- Job: hold up a pleated filter pack from inside while clean oil passes through to the middle.
- The pack's inner folds lie on a 113 mm circle.
- Datum: the lower end face. The tube stands between two flat cap faces 836 mm apart.
- Each cap has a 105.5 mm hub that enters the tube, 11 mm at the bottom and 8 mm at the top.
- Epoxy surrounds the outside of both ends, 6 mm deep, and must not run inside.
- Pressure: 15 bar from outside. The caps add 26 kN of end thrust.
- Flow: 200 l/min inwards, at negligible loss.
- Gear oil up to 90 °C; 1,500 tubes a year.

Outside pressure makes this a buckling problem. In plain steel, a long tube of 112 mm with a 2.5 mm wall buckles near 55 bar. Holes and 1% ovality cut that to an estimated 22 bar, still to be tested. A 1.5 mm wall would start at 12 bar, already below the load.

I punch S355 sheet flat, roll it and butt-weld one seam. The 112 mm outside leaves 0.5 mm a side under the folds. The 107 mm bore leaves 0.75 mm a side over the hubs, for ovality and the weld's root.

There are 62 staggered rows of 21 holes, 8 mm across. Together they open about 65,000 mm², so 200 l/min passes at 0.05 m/s. The webs are over 7 mm, well above the sheet thickness, which suits punching. One hole per row is left out along the weld. The end rows start 17.5 mm in, clear of the epoxy. Across a row, the end thrust gives 59 MPa.

The part in build123d (millimetres):

```python
"""Main tube."""

from build123d import *

COLLAR_H = 21
JOINT_Z = 852  # top of the upper cap (the collar), from the underside of the whole filter element
FLOOR = 3
CHANNEL_H = 8
TUBE_D, TUBE_WALL, WELD_GAP = 112, 2.5, 0.2  # collapses at about 22 bar when 1% oval
HOLE_D, HOLES_ROUND, ROW_PITCH, TUBE_MARGIN = 8, 22, 13, 18  # a quarter open
COLLAR_Z = JOINT_Z - COLLAR_H
MAIN_TUBE_H = COLLAR_Z + CHANNEL_H - FLOOR


def perforation(height):
    """(degrees from the weld, z) of each hole: staggered rows, plain along the weld and at the ends."""
    rows = (height - 2 * TUBE_MARGIN) // ROW_PITCH + 1
    first = (height - (rows - 1) * ROW_PITCH) / 2
    return [((k + 0.75 + row % 2 / 2) * 360 / HOLES_ROUND, first + row * ROW_PITCH)
            for row in range(rows) for k in range(HOLES_ROUND - 1)]


height = MAIN_TUBE_H

with BuildPart() as tube:
    with BuildSketch():
        Circle(TUBE_D / 2)
        Circle(TUBE_D / 2 - TUBE_WALL, mode=Mode.SUBTRACT)
        Rectangle(TUBE_D, WELD_GAP, align=(Align.MIN, Align.CENTER), mode=Mode.SUBTRACT)
    extrude(amount=height)
    with Locations(*[Rot(Z=a) * Pos((TUBE_D - TUBE_WALL) / 2, 0, z) * Rot(Y=90) for a, z in perforation(height)]):
        Cylinder(HOLE_D / 2, 2 * TUBE_WALL, mode=Mode.SUBTRACT)

result = tube.part
```
